- Ties the soft back panel of a trunk harness to a rigid upright plate, so that the plate can pull the wearer's trunk upright.
- The plate lies flat against the panel. It is 10 mm thick and at most 86 mm wide where the keepers sit.
- The keeper goes round the back of the plate and is sewn to the panel on both sides.
- The worst pull is 1,050 N away from the panel, with both hip drives at their peak. The upper keeper must bear it alone.
- Two for each harness, 10 a year.

A keeper only ever pulls, so webbing does the job and puts no hard part near the spine. I cut it to length from 2 mm webbing, 30 mm wide.

The middle run is 88 mm, just over the plate's 86 mm, so the strap lies close. Soft webbing is no fence, though: the seams start 116 mm apart, and with no load the plate can wander about 8 mm to either side before the strap is taut. A pull draws it back towards the middle. At each end the strap comes down 10 mm, the plate's thickness, at 45 degrees. A steeper drop would turn the seam's load into straight peeling.

Each end finishes in a flat foot of 16 x 30 mm for the seam. Under load the webbing pulls straight from the seam to the plate's edge, which flattens the 45 degrees to about 37. The 1,050 N divides between the two sides, so each 60 mm² section of webbing carries 525 / sin 37° = 872 N, about 14.5 MPa. The seam is the part to prove with a pull test, since it has only 480 mm² on each side.

The part in CadQuery (millimetres):

```python
"""Plate keeper. Webbing round the back plate: the hips pull the trunk upright through it."""

import math
import cadquery as cq

WEB_T = 2
BACK_T = 10
KEEPER_W = 30
KEEPER_SPAN = 88
KEEPER_FOOT = 16
KEEPER_R = 4
KEEPER_ANGLE = 45

# Sharp corners of the strip's edge view; the bends are rounded afterwards.
KEEPER_OUTER_R = KEEPER_R + WEB_T
KEEPER_RUN = BACK_T / math.tan(math.radians(KEEPER_ANGLE))
BEND_TANGENT = math.tan(math.radians(KEEPER_ANGLE / 2))
UPPER_X = KEEPER_SPAN / 2 + KEEPER_OUTER_R * BEND_TANGENT
LOWER_X = KEEPER_SPAN / 2 + KEEPER_R * BEND_TANGENT
END_X = UPPER_X + KEEPER_RUN + KEEPER_R * BEND_TANGENT + KEEPER_FOOT

right_half = [
    (UPPER_X, BACK_T + WEB_T),
    (UPPER_X + KEEPER_RUN, WEB_T),
    (END_X, WEB_T),
    (END_X, 0),
    (LOWER_X + KEEPER_RUN, 0),
    (LOWER_X, BACK_T),
]
left_half = [(-x, y) for x, y in reversed(right_half)]

result = (
    cq.Workplane("XY")
    .polyline(right_half + left_half)
    .close()
    .extrude(KEEPER_W)
    # inside of the bends
    .edges("|Z")
    .edges("not(<X or >X)")
    .edges("not(<Y or >Y)")
    .fillet(KEEPER_R)
    # outside of the bends
    .edges("|Z")
    .edges("not(<X or >X)")
    .edges("<Y or >Y")
    .fillet(KEEPER_OUTER_R)
)
```
